The table on which a microscope slide, 76 x 26 mm, lies. The datum is the optical axis at the top face; x points to the arm.

- Flat top, at least 95 x 95 mm.
- Bracket below: face at -11.5 mm, M3 screws at (14.5, ±20), (43.5, ±20) and (30, 0).
- Clip posts: M3, 5 mm of thread, from above at (39, ±33).
- A 75 mm contrast disc turns under it about (-26, 0), its upper face at -11.8 mm. Its hub bears on the table at -10.3 mm, up to 19 mm across, and its axle has an M3 thread 5.5 mm long.
- A 3 mm ball and its 2.8 mm spring click the disc at (-40.5, 0). The spring backs at -3 mm.
- Disc holes up to 17 mm must not be shaded.
- 50 N from a hand. No glare.
- 20,000 a year.

A broad flat top with many fixing points below suits one pressure die casting in aluminium A380, with only the top and the seats machined. Black paint stops glare.

The plate is 115 x 105 mm and 3.2 mm thick, with a 9.5 mm deep rim and a grid of ribs underneath. With 50 N on the front edge, the section through the opening sees 50 x 57.5 = 2,900 N·mm. The plate alone would carry that at about 20 MPa.

Five bosses reach down to the bracket's face, 2 mm below the rim, so the bracket touches only them. A ring 19 mm across gives the disc's hub a wide bearing around the tapped axle hole. A blind 3.1 mm bore guides ball and spring.

The opening is 20 mm, clear of the 17 mm hole. The front corners are cut off by 12 mm.

The model, in FreeCAD:

```python
"""Stage. z is measured up from the bench, so the brief's datum, the top face, is at z = 112."""

import math

import FreeCAD as App
import Part
from FreeCAD import Vector

STOCK = 0.4  # left on cast faces that are machined
PITCH = {2: 0.4, 2.5: 0.45, 3: 0.5, 4: 0.7, 5: 0.8, 8: 1.25}
AXLE_THREAD_L = 5.5
STAGE_L, STAGE_W, STAGE_T, STAGE_Z, STAGE_WALL, STAGE_HOLE, STAGE_CORNER = 115, 105, 9.5, 112, 3.2, 20, 12
BRACKET_Z = 100.5
STAGE_SCREWS = [(x, y) for x in (14.5, 43.5) for y in (-20, 20)]
BOSS_X = 30
POST_X = 39
POST_Y = 33
DISC_X = -26
DISC_Z = 100.2
DISC_HUB_D = 19
DISC_AXLE_Z = 101.7
DETENT_R = 14.5
BALL_D = 3
DETENT_TOP = 109


def turned(*corners):
    """The round body about z with a section from corners (diameter, z)."""
    points = [Vector(d / 2, 0, z) for d, z in corners]
    section = Part.Face(Part.makePolygon(points + points[:1]))
    return section.revolve(Vector(0, 0, 0), Vector(0, 0, 1), 360)


def placed(body, points):
    """Copies of a body at points."""
    return [body.translated(Vector(*point)) for point in points]


def tapped(d, depth):
    """A blind tapped hole above z = 0, with its deeper core hole."""
    core, end = d - PITCH[d], depth + 2 * PITCH[d]
    return turned((0, 0), (d, 0), (d, depth), (core, depth), (core, end), (0, end + 0.3 * core))


POSTS = [(POST_X, -POST_Y), (POST_X, POST_Y)]
STAGE_BOTTOM, STAGE_CEILING = STAGE_Z - STAGE_T, STAGE_Z - STAGE_WALL


def stage_plan(inset, draft, z):
    """The outline at height z, with its sides and corner arcs drawn in by draft."""
    x, y, cut = STAGE_L / 2 - inset, STAGE_W / 2 - inset, STAGE_CORNER - 0.6 * inset
    corners = [(x, y), (cut - x, y), (-x, y - cut), (-x, cut - y), (cut - x, -y), (x, -y)]
    corners = [Vector(a, b, z) for a, b in corners]
    radii = [3 - inset / 2, 2, 2, 2, 2, 3 - inset / 2]
    normals = [
        (end - start).cross(Vector(0, 0, 1)).normalize()
        for start, end in zip(corners, corners[1:] + corners[:1])
    ]

    arcs = []
    for i, (corner, radius) in enumerate(zip(corners, radii)):
        before, after = normals[i - 1], normals[i]
        centre = corner - (before + after) * (radius / (1 + before.dot(after)))
        middle = (before + after).normalize()
        r = radius - draft
        arcs.append(Part.Arc(centre + before * r, centre + middle * r, centre + after * r))

    edges = []
    for arc, following in zip(arcs, arcs[1:] + arcs[:1]):
        edges.append(arc.toShape())
        edges.append(Part.LineSegment(arc.EndPoint, following.StartPoint).toShape())
    return Part.Wire(edges)


def stage_block(inset, height, taper, fillet):
    """A drafted block on the stage's bottom plane, with a rounded top edge."""
    draft = height * math.tan(math.radians(taper))
    sections = [stage_plan(inset, 0, STAGE_BOTTOM), stage_plan(inset, draft, STAGE_BOTTOM + height)]
    block = Part.makeLoft(sections, True, True)
    top = max(block.Faces, key=lambda face: face.CenterOfMass.z)
    return block.makeFillet(fillet, top.Edges)


def rib(x, y, length, width, depth):
    """A rib down from the ceiling, length along x and width along y, with 4 degrees of draft."""
    sections = []
    for drop in (0, depth):
        draft = drop * math.tan(math.radians(4))
        a, b, z = length / 2 - draft, width / 2 - draft, STAGE_CEILING - drop
        points = [Vector(x + i * a, y + j * b, z) for i, j in ((-1, -1), (1, -1), (1, 1), (-1, 1), (-1, -1))]
        sections.append(Part.makePolygon(points))
    return Part.makeLoft(sections, True, True)


def stage_casting():
    stage = stage_block(0, STAGE_T + STOCK, 1.5, 1.2)

    # ribbed underside
    pocket = stage_block(STAGE_WALL, STAGE_CEILING - STAGE_BOTTOM, 4, 0.8)
    stage = stage.cut(pocket)
    for x in (DISC_X, STAGE_SCREWS[0][0], STAGE_SCREWS[-1][0]):
        stage = stage.fuse(rib(x, 0, 2.8, STAGE_W - 4, 5))
    for y in (STAGE_SCREWS[0][1], STAGE_SCREWS[1][1]):
        stage = stage.fuse(rib(0, y, STAGE_L - 4, 2.8, 4.5))
    stage = stage.removeSplitter()

    for spots, z, d in (
        ([*STAGE_SCREWS, (BOSS_X, 0)], BRACKET_Z - STOCK, 6.2),
        (POSTS, STAGE_BOTTOM + 1, 6.2),
        ([(DISC_X, 0)], DISC_AXLE_Z - STOCK, 8.4),
        ([(DISC_X - DETENT_R, 0)], DISC_Z + 0.6, 5),
    ):
        boss = turned((0, z), (d, z), (d + 0.8, STAGE_CEILING), (0, STAGE_CEILING))
        stage = stage.multiFuse(placed(boss, [(x, y, 0) for x, y in spots])).removeSplitter()

    # a ring that steadies the disc's hub
    ring = turned(
        (DISC_HUB_D - 4.6, DISC_AXLE_Z - STOCK),
        (DISC_HUB_D, DISC_AXLE_Z - STOCK),
        (DISC_HUB_D + 0.6, STAGE_CEILING),
        (DISC_HUB_D - 5.4, STAGE_CEILING),
    )
    stage = stage.fuse(ring.translated(Vector(DISC_X, 0, 0))).removeSplitter()

    top = STAGE_Z + STOCK
    hole = turned((0, STAGE_CEILING), (STAGE_HOLE + 0.6, STAGE_CEILING), (STAGE_HOLE, top), (0, top))
    return stage.cut(hole)


machined = Part.makeBox(
    2 * STAGE_L, 2 * STAGE_W, STAGE_Z - BRACKET_Z, Vector(-STAGE_L, -STAGE_W, BRACKET_Z)
)
hub_face = Part.makeCylinder(DISC_HUB_D / 2 + 1, 1, Vector(DISC_X, 0, DISC_AXLE_Z - 1))
detent_hole = Part.makeCylinder(
    BALL_D / 2 + 0.05, STAGE_T, Vector(DISC_X - DETENT_R, 0, DETENT_TOP - STAGE_T)
)
post_holes = placed(Part.makeCylinder(3 / 2, STAGE_T), [(x, y, STAGE_BOTTOM) for x, y in POSTS])

result = stage_casting().common(machined)
for tool in (
    *placed(tapped(3, 7), [(x, y, BRACKET_Z) for x, y in [*STAGE_SCREWS, (BOSS_X, 0)]]),
    hub_face,
    tapped(3, AXLE_THREAD_L + 1).translated(Vector(DISC_X, 0, DISC_AXLE_Z)),
    detent_hole,
    *post_holes,
):
    result = result.cut(tool)
result = result.removeSplitter()
Part.show(result)
```
